This is the servo's output: wheel and shaft. Heights in mm from the gear deck; +X points away from the driving pinion.

- Pinion: steel, 9 teeth, module 0.35, shift +0.35, axis 7.00 away, teeth 6.70 to 9.60; a wheel of radius 5.37 on the same axis lies from 4.60 to 6.70. Step 3.3:1.
- Upper bush: bore 4.47, from 10.95 to 12.20.
- Lower cradle: bore 2.87, top at 7.00.
- Sensor shaft: 1.5 across, 1.1 over its flat, top at 7.30. At neutral the flat faces -X. A drop of removable retaining compound holds it in its socket.
- Arm: socket for a 4 mm, 20-tooth spline, 12.80 to 15.80, held by an M2 x 5 screw seated at 17.20.
- Cover stops: radius 3.6 to 5.67, above 9.90, faces at ±110 degrees from +X. Travel must end 95 degrees each side of neutral.

Side walls are 5.87 from the axis, two screw posts 5.81. Stall: 0.22 N m, and 16 N sideways from the arm. 100,000 a year.

Teeth, journal, spline, stop and sensor socket all turn together, so one piece carries them all. The tooth load is 0.22 N m / 5.4 mm = 41 N, about 134 MPa at the root, which asks for steel. Metal injection moulding forms it in 42CrMo4; only the arm screw's hole is drilled and tapped.

The wheel has 30 teeth and a 2.5 mm face, and clears the side walls by 0.2 mm and the screw posts by 0.14 mm. A recess leaves a 0.6 mm web. Above it a 5.4 mm collar runs under the bush, with a 4.4 mm journal inside it. Below, a 2.8 mm tail, 3 mm long, runs in the cradle, 0.23 mm clear of the pinion's wheel, and takes the flatted shaft with 0.05 mm all round. Left open, that play would let the output turn about 4 degrees each way before the sensor follows, so the retaining compound fills it.

The lug spans 30 degrees and points along +X at neutral, so it meets the stops at 110 - 15 = 95 degrees. The thread is 4.4 mm deep; the screw uses 3.6 mm. The spline's hollow root sees about 29 MPa in torsion.

The part in CadQuery (millimetres):

```python
"""Output gear. Origin: the middle of the wheel's underside, 7.05 above the gear deck.

Drawn 90 degrees clockwise of neutral, seen from above. At neutral the stop lug points along +X and the socket's flat along -X.
Heights such as ARM_Z count from the underside of the case, 18.4 below the deck.
"""

from math import acos, cos, degrees, pi, radians, sin, sqrt, tan
import cadquery as cq

DRAFT = 0.5
ROOF = 0.85
FIT = 0.1
GAP = FIT / 2  # on one side of a fit, and under a thrust face
LEAD_IN, FINE_LEAD_IN = 0.3, 0.12  # the fine one on pins and thin walls
EDGE_R = 0.2
TOWER_Z = 30.2
STAGE_4 = (0.35, 9, 30, 0.35, 0.2, 0.03, 0)
PRESSURE_ANGLE = 20
END_PLAY = 0.1
WHEEL_GAP = 0.35
A_HUB_TOP = 20.8
B_FACE = 1.5
C_FACE = 2.1
OUTPUT_FACE, OUTPUT_HUB_D, OUTPUT_RIM_D = 2.5, 3.8, 8.2
STEEL_WEB = 0.6
B_Z = A_HUB_TOP + WHEEL_GAP
C_Z = B_Z + B_FACE + WHEEL_GAP
OUTPUT_Z = C_Z + C_FACE + WHEEL_GAP
JOURNAL_D = 4.4
THRUST_D = 5.4
TAIL_D = 2.8
TAIL_L = 3
NEUTRAL = 90
LUG_ANGLE = 30
SPLINE_D, SPLINE_ROOT_D, SPLINE_TEETH, SPLINE_L = 4, 3.5, 20, 3
ARM_SCREW_D = 2
ARM_SCREW_PITCH = 0.4
ARM_TAP_DEPTH = 4.4
ARM_DRILL_DEPTH = 6.5
ARM_Z = 31.2
POT_SHAFT_D = 1.5
POT_FLAT = 1.1
POT_SHAFT_TOP = 25.7
CEILING_Z = TOWER_Z - ROOF
SPLINE_TOP = ARM_Z + SPLINE_L - OUTPUT_Z


def lean(height):
    """How far a drafted wall leans in over that height."""
    return height * tan(radians(DRAFT))


def level(z):
    return cq.Workplane("XY", origin=(0, 0, z))


def polar(radius, angle):
    return radius * cos(radians(angle)), radius * sin(radians(angle))


def tip_radius(module, teeth, shift):
    return module * (teeth / 2 + 1 + shift)


LUG_R = tip_radius(STAGE_4[0], STAGE_4[2], STAGE_4[4])  # the stop lug reaches to the tips of the output wheel


def involute_teeth(module, teeth, shift, thinning, first):
    """Outline of a spur gear whose first tooth points at that angle."""
    alpha = radians(PRESSURE_ANGLE)
    base, tip, root = module * teeth / 2 * cos(alpha), tip_radius(module, teeth, shift), module * (teeth / 2 - 1.25 + shift)
    at_pitch = (pi / 2 + 2 * shift * tan(alpha) - thinning / module) / teeth

    def half(radius):
        roll = acos(base / radius)
        return degrees(at_pitch + tan(alpha) - alpha - tan(roll) + roll)

    heel, step = root + module / 4, 360 / teeth  # the rounded root begins where the mating tips end
    middle = (heel + tip) / 2
    gear = level(0).moveTo(*polar(heel, first - half(heel)))
    for angle in (first + k * step for k in range(teeth)):
        gear = (
            gear.threePointArc(polar(middle, angle - half(middle)), polar(tip, angle - half(tip)))
            .threePointArc(polar(tip, angle), polar(tip, angle + half(tip)))
            .threePointArc(polar(middle, angle + half(middle)), polar(heel, angle + half(heel)))
            .threePointArc(polar(root, angle + step / 2), polar(heel, angle + step - half(heel)))
        )
    return gear.close()


def wheel_outline(stage, toward):
    """A stage's wheel, with a gap toward its pinion."""
    module, _, teeth, _, shift, backlash, given = stage
    return involute_teeth(module, teeth, shift, backlash + given, toward + 180 / teeth)


def serrated(plane, crest_d, root_d, teeth):
    corners = ((root_d, -0.4), (crest_d, -0.12), (crest_d, 0.12), (root_d, 0.4))
    return plane.polyline([polar(d / 2, (k + share) * 360 / teeth) for k in range(teeth) for d, share in corners]).close()


def sector(plane, inner, outer, start, end):
    middle = (start + end) / 2
    return (
        plane.moveTo(*polar(inner, start))
        .lineTo(*polar(outer, start))
        .threePointArc(polar(outer, middle), polar(outer, end))
        .lineTo(*polar(inner, end))
        .threePointArc(polar(inner, middle), polar(inner, start))
        .close()
    )


def flatted(plane, grown=0):
    """The section of the potentiometer's shaft, grown all round. Its flat faces -X."""
    radius = POT_SHAFT_D / 2 + grown
    flat = POT_FLAT - POT_SHAFT_D / 2 + grown
    half_width = sqrt(radius**2 - flat**2)
    return plane.moveTo(-flat, -half_width).threePointArc((radius, 0), (-flat, half_width)).close()


def web_recess(hub_d, rim_d, depth):
    """Cores a wheel out from below, down to its web."""
    return (
        cq.Workplane("XZ")
        .polyline([
            (hub_d / 2, 0),
            (rim_d / 2, 0),
            (rim_d / 2 - 4 * lean(depth), depth),
            (hub_d / 2 + 4 * lean(depth), depth),
        ])
        .close()
        .revolve(360, (0, 0, 0), (0, 1, 0))
        .faces(">Z")
        .edges()
        .fillet(EDGE_R)
    )


thrust, spline = CEILING_Z - END_PLAY - OUTPUT_Z, ARM_Z - OUTPUT_Z
gear = wheel_outline(STAGE_4, 180).extrude(OUTPUT_FACE)
gear = gear.cut(web_recess(OUTPUT_HUB_D, OUTPUT_RIM_D, OUTPUT_FACE - STEEL_WEB))

# Thrust collar with the stop lug, journal and spline
collar = level(OUTPUT_FACE).circle(THRUST_D / 2).extrude(thrust - OUTPUT_FACE)
lug = sector(
    level(OUTPUT_FACE), JOURNAL_D / 2, LUG_R, -NEUTRAL - LUG_ANGLE / 2, -NEUTRAL + LUG_ANGLE / 2
).extrude(thrust - OUTPUT_FACE)
journal = (
    level(thrust)
    .circle(JOURNAL_D / 2)
    .extrude(spline - thrust - GAP)
    .faces(">Z")
    .edges()
    .chamfer(FINE_LEAD_IN)
)
splines = serrated(level(spline - GAP), SPLINE_D, SPLINE_ROOT_D, SPLINE_TEETH).extrude(SPLINE_L + GAP)
gear = gear.union(collar).union(lug).union(journal).union(splines)

# Tail that runs in the cradle, with the flatted socket that slips over the potentiometer's shaft
tail = (
    cq.Workplane("XZ")
    .polyline([(0, 0), (TAIL_D / 2, 0), (TAIL_D / 2 - lean(TAIL_L), -TAIL_L), (0, -TAIL_L)])
    .close()
    .revolve(360, (0, 0, 0), (0, 1, 0))
    .faces("<Z")
    .edges()
    .chamfer(FINE_LEAD_IN)
)
mouth = flatted(level(-TAIL_L), LEAD_IN).extrude(LEAD_IN - GAP, taper=45)
socket = flatted(level(-TAIL_L), GAP).extrude(TAIL_L + POT_SHAFT_TOP + LEAD_IN - OUTPUT_Z)
gear = (
    gear.union(tail)
    .cut(mouth.rotate((0, 0, 0), (0, 0, 1), -NEUTRAL))
    .cut(socket.rotate((0, 0, 0), (0, 0, 1), -NEUTRAL))
)

# M2 thread of the arm screw
gear = gear.cut(level(SPLINE_TOP).circle(ARM_SCREW_D / 2).extrude(-ARM_TAP_DEPTH))
gear = gear.cut(level(SPLINE_TOP).circle((ARM_SCREW_D - ARM_SCREW_PITCH) / 2).extrude(-ARM_DRILL_DEPTH))

result = gear
```
